- Arm of a large quadcopter, joining the body to a motor mount. 2,000 a year, at a low price.
- All distances are from the frame's centre. The motor axis is at 335 mm and pulls up to 50 N; 0.42 kg rides there.
- The arm must ring well above 87 Hz.
- The body grips it from 62 mm outward, between flat faces 25 mm apart in height and in width.
- Vertical bolts at 77 and 115.5 mm run in 8 mm round spacers; crosswise bolts at 69 and 107.5 mm run in 6 mm ones. All spacers are 25 mm long and get bonded in.
- A motor-mount block seats against the outer end at 322 mm. Its plug, cut to suit, goes 30 mm inside and is pinned by a vertical M3 bolt at 298.5 mm.
- Three 12 AWG leads run inside, and some builders bring them out about halfway, on one side.
- Used outdoors.

Flat grips on four sides ask for a 25 mm square section, and leads inside ask for a tube. Stock 6063-T6 with a 1.5 mm wall gives about 12,700 mm⁴. From the outer bolt to the motor that makes some 250 N/mm, which rings near 120 Hz with 0.42 kg. A 1 mm wall drops to about 103 Hz before the body's own give is counted.

The length is 260 mm, sawn. Holes are measured from the outer end, where the block seats, so the saw's scatter falls at the free inner end. Spacer holes are 8.1 and 6.1 mm through both walls, leaving 0.1 mm for the bond; the pin's hole is 3.2 mm.

A 9 × 14 mm window with rounded corners, centred 197.5 mm from the frame's centre, lets leads out through one side wall. Turned over, the same tube has it on the other side. Anodising protects it outdoors.

CAD program (build123d, mm):

```python
"""Arm tube. Along +X from its inner end, with the window toward +Y."""

from build123d import *

M3_CLEAR = 3.2
MOTOR_R = 335  # centre to each rotor axis
TUBE, TUBE_WALL, TUBE_L = 25, 1.5, 260
TUBE_CORNER = 1.5
TUBE_START = 62  # from the centre
WINDOW_R, WINDOW_L, WINDOW_H, WINDOW_CORNER = 197.5, 9, 14, 1.6
ROOT_PITCH = 38.5
ROOT_BOLT_R = (77, 77 + ROOT_PITCH)
ROOT_CROSS_R = (69, 69 + ROOT_PITCH)
ROOT_SLEEVE_D = 8
CROSS_SLEEVE_D = 6
SLEEVE_PLAY = 0.1
TIP_BOLT_X = -36.5

with BuildPart() as tube:
    with BuildSketch(Plane.YZ):
        RectangleRounded(TUBE, TUBE, TUBE_CORNER)
        Rectangle(TUBE - 2 * TUBE_WALL, TUBE - 2 * TUBE_WALL, mode=Mode.SUBTRACT)
    extrude(amount=TUBE_L)
    with Locations(*[(r - TUBE_START, 0) for r in ROOT_BOLT_R]):
        Hole((ROOT_SLEEVE_D + SLEEVE_PLAY) / 2)
    with Locations((MOTOR_R + TIP_BOLT_X - TUBE_START, 0)):
        Hole(M3_CLEAR / 2)
    with Locations(Plane.XZ), Locations(*[(r - TUBE_START, 0) for r in ROOT_CROSS_R]):
        Hole((CROSS_SLEEVE_D + SLEEVE_PLAY) / 2)
    with BuildSketch(Plane.XZ), Locations((WINDOW_R - TUBE_START, 0)):
        RectangleRounded(WINDOW_L, WINDOW_H, WINDOW_CORNER)
    extrude(amount=-TUBE, mode=Mode.SUBTRACT)

result = tube.part
```
